I need the tie that keeps a fuse's spring-loaded trip pin cocked, possibly for decades, with 80 N on it. In service it carries about 0.7 A at up to 185 °C. When the main fuse path opens, the whole fault current passes to it, and it must then let go at once.

It runs straight along the axis between two bearing faces 114.4 mm apart. Take the front one as datum: the floor of a pocket in the pin's tip, 2.5 mm wide and 1 mm deep. The rear one is the back of a nickel silver plug. Both parts have 0.6 mm holes, and the tie has to be threaded through them before it is secured at the front. Behind the plug 3 mm is free on the axis, and 2.7 mm at 0.5 mm from it. 20,000 a year.

The tie should be strong when warm and resist the current enough to heat fast, so I use hard-drawn stainless spring wire. At 0.5 mm diameter it passes the 0.6 mm holes and carries 80 N / 0.196 mm² = 410 MPa. Soft copper would break at that stress, and it would also heat far less for the same current.

Each end has an upset head, 1 mm across and 0.4 mm high, with 114.4 mm between them. A head needs no extra piece, and bears all round the hole. The rear one is formed first. The front one follows once the wire is through the pin, and lies well inside the 1 mm pocket. Both heads are low enough for the room they have.

The model, in FreeCAD:

```python
"""Restraining wire. Wire with a head on pin and plug; it holds the pin back until the current parts it."""

import FreeCAD as App
import Part
from FreeCAD import Vector

contact_l = 33
lid_t = 1
recess_h = 2
well_h = 2.5
recess_z = contact_l - recess_h
pin_out = 35
collar_l = 4
pocket_l = 1
buffer_l = 10
base_l = 4.5
spring_l = 43
seal_t = 3
seal_squeeze = 0.6
washer_t = 3
wire_d, head_d, head_l = 0.5, 1, 0.4
run_up = 1
stroke = pin_out + recess_h + run_up
nose_z = recess_z - run_up
housing_l = well_h + stroke + buffer_l + collar_l + spring_l
floor_z = recess_z - lid_t - housing_l
seal_z = floor_z - base_l
washer_z = seal_z - seal_t + seal_squeeze - washer_t
plug_l = 18
neck_l = 10
head_z, plug_z = nose_z - pocket_l, washer_z + neck_l - plug_l
wire_l = head_z - plug_z

wire = Part.makeCylinder(wire_d / 2, wire_l, Vector(0, 0, -wire_l))
heads = [Part.makeCylinder(head_d / 2, head_l, Vector(0, 0, z)) for z in (0, -wire_l - head_l)]

result = wire.multiFuse(heads).removeSplitter()
Part.show(result)
```
